- Job: fixes one front corner of a 1U console drawer to a 19 inch rack, and catches the sprung pin that locks the shut display. One for each side, 4,000 a year.
- Datum: x outwards from the side frame's outer face, y back from the ear's front face, z from mid-height.
- Rack: M6 holes at x = 16.55, z = 0 and ±15.875; unit height 44.45, of which a 1U panel fills 43.6; the rack's opening ends at x = 9.
- Frame: inner face at x = -1.5, starting at y = 17. A slot 6.4 high, open to the front, lets the pin through it. Two M4 screws at y = 31, z = ±11, run through into a block on the inside.
- Pin: 5 mm, coming from the front with its tip at x = 3 and pushed outwards by up to 5 N. It must drop in at y = 20, 9.2 above mid-height, and hold 50 N. Withdrawn, its tip is at x = -5.
- The display's handle reaches x = 2 as far back as y = 3.5.
- Load: 140 N downwards.

The pin arrives 3 outside the frame's face and has to end up behind a wall inside it, so the ear itself becomes the ramp. From the rack plate the sheet runs back and inwards at 27 degrees for 15 mm, then straight along the frame. The slope starts just outside the pin's tip and pushes it back 6.5. It is greased at assembly, and it passes clear of the handle's end.

DC01 steel, 2 thick, is laser-cut, folded, drilled, tumbled and powder-coated black. The pin holes are the ones drilled after folding: their edge lies only 0.4 from the leg's bend, which would pull a laser-cut hole out of round. Tumbling takes off the burrs that the pin would rub on.

The rack plate is the full 43.6 high with three slots, 10.5 x 7, which let M6 screws find the columns. The leg is 33.6 high. Its pin hole is 5.8, for a 5 mm pin.

There is a pin hole both 9.2 above and 9.2 below mid-height. Turned over, the same ear serves the other side.

CAD program (CadQuery, mm):

```python
"""Front ear."""

import math
import cadquery as cq

SIDES = (1, -1)  # above and below mid-height
M4 = 4
HEIGHT, MID, PANEL_X, RACK_X, RACK_PITCH, RACK_SLOT = 43.6, 21.8, 241.3, 465.1 / 2, 15.875, (10.5, 7)
EAR_T, EAR_ROOT, EAR_LEG, EAR_END = 2, 225, 33.6, 37
EAR_RAMP, RAMP_ANGLE = 15, 27  # the greased slope that leads the lock pin in
FRAME_X = 216
FRAME_T = 1.5
BLOCK_Y = (25, EAR_END)
DISPLAY_IN = 43
HINGE_Y = 347.5
PIN_HOLE = 5.4
PIN_Z = 31
FRONT_PIN_Y = 369.5
LOCK_Y = HINGE_Y + DISPLAY_IN - FRONT_PIN_Y - 1  # the pins drop in just before the slides' stops

leg, lift = -FRAME_T - EAR_T / 2, EAR_RAMP * math.tan(math.radians(RAMP_ANGLE))

# The bent strip: its corners lie half a thickness either side of the middle
half = EAR_T / 2
root_miter = half * math.tan(math.radians(90 - RAMP_ANGLE) / 2)
leg_miter = half * math.tan(math.radians(RAMP_ANGLE) / 2)
strip_x = PANEL_X - FRAME_X - 5
outer = [(leg + lift - root_miter, 0), (leg - half, half + EAR_RAMP - leg_miter)]
inner = [(leg + lift + root_miter, EAR_T), (leg + half, half + EAR_RAMP + leg_miter)]

ear = (
    cq.Workplane("XY")
    .polyline(
        [(strip_x, 0), *outer, (leg - half, EAR_END), (leg + half, EAR_END), *reversed(inner), (strip_x, EAR_T)]
    )
    .close()
    .extrude(EAR_LEG / 2, both=True)
)
for corners, radius in ((inner, EAR_T), (outer, 2 * EAR_T)):
    for x, y in corners:
        ear = ear.edges(cq.selectors.NearestToPointSelector((x, y, 0))).fillet(radius)

# The front plate
plate = (
    cq.Workplane("XZ")
    .center((EAR_ROOT + PANEL_X) / 2 - FRAME_X, 0)
    .rect(PANEL_X - EAR_ROOT, HEIGHT)
    .extrude(-EAR_T)
    .edges("|Y")
    .fillet(1.5)
)
ear = ear.union(plate)

# The three slots of a 19 inch rack ear
slots = (
    cq.Workplane("XZ")
    .pushPoints([(RACK_X - FRAME_X, i * RACK_PITCH) for i in (-1, 0, 1)])
    .slot2D(*RACK_SLOT)
    .extrude(4, both=True)
)
ear = ear.cut(slots)

# Lock pin holes and screw holes through the leg
pin_holes = (
    cq.Workplane("YZ", origin=(leg, 0, 0))
    .pushPoints([(LOCK_Y, s * (PIN_Z - MID)) for s in SIDES])
    .circle((PIN_HOLE + 0.4) / 2)
    .extrude(2, both=True)
)
screw_holes = (
    cq.Workplane("YZ")
    .pushPoints([(sum(BLOCK_Y) / 2, z) for z in (-11, 11)])
    .circle((M4 + 0.2) / 2)
    .extrude(6, both=True)
)
ear = ear.cut(pin_holes).cut(screw_holes)

result = ear
```
